- Needed: 6,000 a year, one per motor. It closes the rear of the frame, guides the rear bearing and carries the fan cowl.
- Datum: the frame's rear face, measured rearward; angles are from the horizontal.
- Frame: aluminium, bore 90, outside 96 mm. Three M4 tie screws arrive from the front on radius 50 mm at 30, 150 and 270°, and end at 7.6 mm.
- Bearing: sealed on both sides, 32 mm outside, from 7 to 17 mm. A wave washer behind it is 1.5 mm high when fitted and pushes with 90 N. The bearing must be free to slide: the frame can warm by 80 K, and the bearings are 110 mm apart on a steel shaft.
- The shaft is 11.8 mm thick where it leaves.
- Winding: its head reaches 10 mm into the shield, between 54 and 79 mm across. The fan turns behind the shield, from 24 mm.
- Cowl: inside diameter 108.4 mm, with M4 screws at 7 mm, at 90, 210 and 330°. Cooling air passes forward inside it.
- Protection IP44; rotor air gap 0.3 mm.

This end must locate the shaft sideways but let it move lengthwise. When the motor is 80 K warmer, the aluminium frame outgrows the shaft by 110 x 0.000011 x 80 = 0.1 mm. The bearing seat is therefore 11.5 mm deep: 10 mm for the bearing and 1.5 mm for the washer, which takes up the change. The seat is turned to 32 H7, so the bearing has up to 0.036 mm of play to slide in.

The shield is die-cast in A380 with 3 mm walls. The seat and the 89.97 mm spigot are turned in one chucking, to keep the rotor central in its 0.3 mm gap.

The tie screws end here, so the three lugs are threaded M4 and hold about 6 mm of screw. They stand 1.5 mm off the frame, and the clamping force goes through the turned rim.

Three narrow bosses, 8 mm wide, reach out to the cowl and leave the air room between them. Their threaded holes stop about 1.5 mm short of the inside, so no water enters there. The shaft's hole is 13 mm, a gap of 0.6 mm all round. Splashes that pass it meet the sealed bearing, which keeps them from the winding.

The model, in FreeCAD:

```python
"""Rear shield."""

import FreeCAD as App
import Part
from FreeCAD import Vector
from math import cos, radians, sin, tan

SLIP, CHAMFER = 0.03, 0.5  # play of spigots; lead-in at turned edges
FRAME_D, FRAME_BORE, FRAME_L = 96, 90, 88
TIE_R = 50
TIE_ANGLES = (30, 150, 270)
RIB_ROOT = 46.5
RIB_BASE_W = 11
RIB_TOP_W = 6
RIM_H, SPIGOT_H, BELL_R, BELL_WALL, DIE_DRAFT = 3, 3, 45, 3, 2
LUG_GAP, LUG_H, LUG_R = 1.5, 7, 54
SHOULDER = 8
REAR_H, REAR_FLOOR, REAR_LIP_D = 21.5, 18.5, 13
REAR_BEARING = (12, 32, 10)
WAVE_H = 1.5  # fitted height of a wave washer that is 3 high when free
REAR_SEAT = REAR_FLOOR - WAVE_H - REAR_BEARING[2]
BOSS_W, BOSS_H = 8, 10
COWL_D = 110
COWL_T = 0.8
COWL_SCREW_Y, COWL_ANGLES = 95, (90, 210, 330)

ORIGIN, X_AXIS, Y_AXIS, Z_AXIS = Vector(0, 0, 0), Vector(1, 0, 0), Vector(0, 1, 0), Vector(0, 0, 1)


def on_circle(radius, angles):
    return [(radius * cos(radians(a)), radius * sin(radians(a))) for a in angles]


def lean(height, angle):
    return height * tan(radians(angle))


def outline(*points, inset=0):
    """A closed section through (u, v) or (u, v, corner radius).

    The inset moves the sides of a convex section inwards.
    """
    corners = [Vector(p[0], p[1], 0) for p in points]
    bends = []
    for i, point in enumerate(points):
        to_last = (corners[i - 1] - corners[i]).normalize()
        to_next = (corners[(i + 1) % len(corners)] - corners[i]).normalize()
        inward = (to_last + to_next).normalize()
        half = to_last.getAngle(to_next) / 2
        corner = corners[i] + inward * (inset / sin(half))
        if len(point) == 3:
            radius = point[2] - inset
            reach = radius / tan(half)
            bends.append((corner + to_last * reach, corner + inward * (radius / sin(half) - radius), corner + to_next * reach))
        else:
            bends.append((corner,))
    edges = []
    for i, bend in enumerate(bends):
        edges.append(Part.LineSegment(bends[i - 1][-1], bend[0]).toShape())
        if len(bend) == 3:
            edges.append(Part.Arc(*bend).toShape())
    return Part.Wire(edges)


def turned(*points):
    """A section through (radius, z), revolved around Z."""
    section = Part.Face(outline(*points).rotated(ORIGIN, X_AXIS, 90))
    return section.revolve(ORIGIN, Z_AXIS, 360)


def drafted(points, height, draft, angles):
    """Bodies that rise from the lug gap with a draft, one at each angle."""
    foot = outline(*points).translated(Vector(0, 0, LUG_GAP))
    top = outline(*points, inset=lean(height, draft)).translated(Vector(0, 0, LUG_GAP + height))
    body = Part.makeLoft([foot, top], True, True)
    return [body.rotated(ORIGIN, Z_AXIS, a) for a in angles]


def drilled(d, depth, thread, thread_depth):
    """A blind hole from z = 0 down, with the drill's point and its thread."""
    return turned((0, 0), (thread / 2, 0), (thread / 2, -thread_depth), (d / 2, -thread_depth),
                  (d / 2, -depth), (0, -depth - lean(d / 2, 31)))


def rib_section(tip):
    """The section of a tie-screw rib or lug, along X."""
    return [(RIB_ROOT - 2, -RIB_BASE_W / 2), (RIB_ROOT, -RIB_BASE_W / 2), (tip, -RIB_TOP_W / 2, 1), (tip, RIB_TOP_W / 2, 1),
            (RIB_ROOT, RIB_BASE_W / 2), (RIB_ROOT - 2, RIB_BASE_W / 2)]


def shield_bell(frame_bore, height, bore, mouth, floor, lip):
    """An end shield with its spigot, bearing hub and three lugs; z = 0 lies on the frame."""
    inner, roof, hub, knee = BELL_R - BELL_WALL, height - BELL_WALL, bore / 2 + BELL_WALL, lean(BELL_WALL, 22.5)
    spigot = (frame_bore - SLIP) / 2
    bell = turned((inner + lean(SPIGOT_H + roof - SHOULDER, DIE_DRAFT), -SPIGOT_H), (spigot, -SPIGOT_H), (spigot, 0), (FRAME_D / 2, 0),
                  (FRAME_D / 2, RIM_H), (BELL_R + lean(height - RIM_H, DIE_DRAFT), RIM_H, 0.8), (BELL_R, height - SHOULDER, 12),
                  (BELL_R - SHOULDER, height, 5), (lip / 2, height), (lip / 2, floor), (bore / 2, floor),
                  (bore / 2, mouth + CHAMFER), (bore / 2 + CHAMFER, mouth), (hub, mouth), (hub + lean(roof - mouth, 3), roof, 1.5),
                  (BELL_R - SHOULDER - knee, roof, 5 - BELL_WALL), (inner, height - SHOULDER - knee, 12 - BELL_WALL))
    lugs = drafted(rib_section(LUG_R), LUG_H, DIE_DRAFT, TIE_ANGLES)
    return bell.multiFuse(lugs).removeSplitter()


COWL_SEAT_R = COWL_D / 2 - COWL_T


def rear_bell():
    shield = shield_bell(FRAME_BORE, REAR_H, REAR_BEARING[1], REAR_SEAT, REAR_FLOOR, REAR_LIP_D)
    tip = COWL_SEAT_R - 0.02
    root = tip - (COWL_SEAT_R - BELL_R + 2)
    section = [(root, -BOSS_W / 2, 2), (tip, -BOSS_W / 2, 2), (tip, BOSS_W / 2, 2), (root, BOSS_W / 2, 2)]
    return shield.multiFuse(drafted(section, BOSS_H, 1, COWL_ANGLES)).removeSplitter()


shield = rear_bell()
for x, y in on_circle(TIE_R, TIE_ANGLES):
    shield = shield.cut(Part.makeCylinder(2, SPIGOT_H + REAR_H, Vector(x, y, -SPIGOT_H)))

screw_hole = drilled(3.3, 9.5, 4, 8).rotated(ORIGIN, Y_AXIS, 90)
screw_hole.translate(Vector(COWL_SEAT_R, 0, COWL_SCREW_Y - FRAME_L))
for a in COWL_ANGLES:
    shield = shield.cut(screw_hole.rotated(ORIGIN, Z_AXIS, a))

result = shield
Part.show(result)
```
